A satellite antenna must sit level on top of a thin mast on a spraying drone. Design the piece that joins them.

- Antenna: a 57 mm disc of 36 g, with a flat underside 39 mm across and no screw holes.
- Mast: an upright steel tube of 6 mm outside diameter. Its end lies 3.5 mm below the antenna's underside.
- The joints are made once and not undone.
- Rotors shake the mast at up to 69 Hz. Every gram here lowers the mast's resonance toward that, so keep well under 10 g.
- Rain, sun and fertiliser mist.
- Quantity: 4,000 a year.

With no screw holes in the antenna and permanent joints allowed, adhesive does both jobs, and the part only has to offer it enough area. A 28 mm flange gives 616 mm² under the antenna and stays within its 39 mm flat.

Below the flange a short cone takes the mast in a 6.1 mm hole, 6.5 mm deep, which leaves 0.05 mm all round for glue. The hole's full diameter ends 3.5 mm from the antenna, where the tube ends; the drill's point still leaves about 1.7 mm of metal. The cone narrows from 12 to 9 mm, so the wall at its mouth is 1.45 mm.

The shape is round throughout, so it is turned from 6061 bar and drilled in the same chucking, which keeps flange and hole square. It weighs about 5 g. Anodising protects it.

The model, in FreeCAD:

```python
"""Antenna seat, drawn upside down: the antenna's underside lies at z = 0, and z points down the mast."""

import math
import FreeCAD as App
import Part
from FreeCAD import Vector

MAST_D = 6
MAST_HOLE = MAST_D + 0.1


def tan(degrees):
    return math.tan(math.radians(degrees))


def drilled(d, at, way, depth):
    """A blind hole with the drill's point."""
    bore = Part.makeCylinder(d / 2, depth + 1, at - way, way)
    point = Part.makeCone(d / 2, 0, d / 2 / tan(59), at + way * depth, way)
    return bore.fuse(point)


def turned(*profile):
    """A body of revolution about z through the points (r, z)."""
    points = [Vector(r, 0, z) for r, z in profile]
    face = Part.Face(Part.makePolygon(points + points[:1]))
    return face.revolve(Vector(0, 0, 0), Vector(0, 0, 1), 360)


SEAT_PROFILE = ((14, 0), (14, 2), (6, 2), (4.5, 10))
SEAT_DEPTH = 6.5

seat = turned((0, 0), *SEAT_PROFILE, (0, SEAT_PROFILE[-1][1]))
seat = seat.cut(drilled(MAST_HOLE, Vector(0, 0, SEAT_PROFILE[-1][1]), Vector(0, 0, -1), SEAT_DEPTH))

result = seat.removeSplitter()
Part.show(result)
```
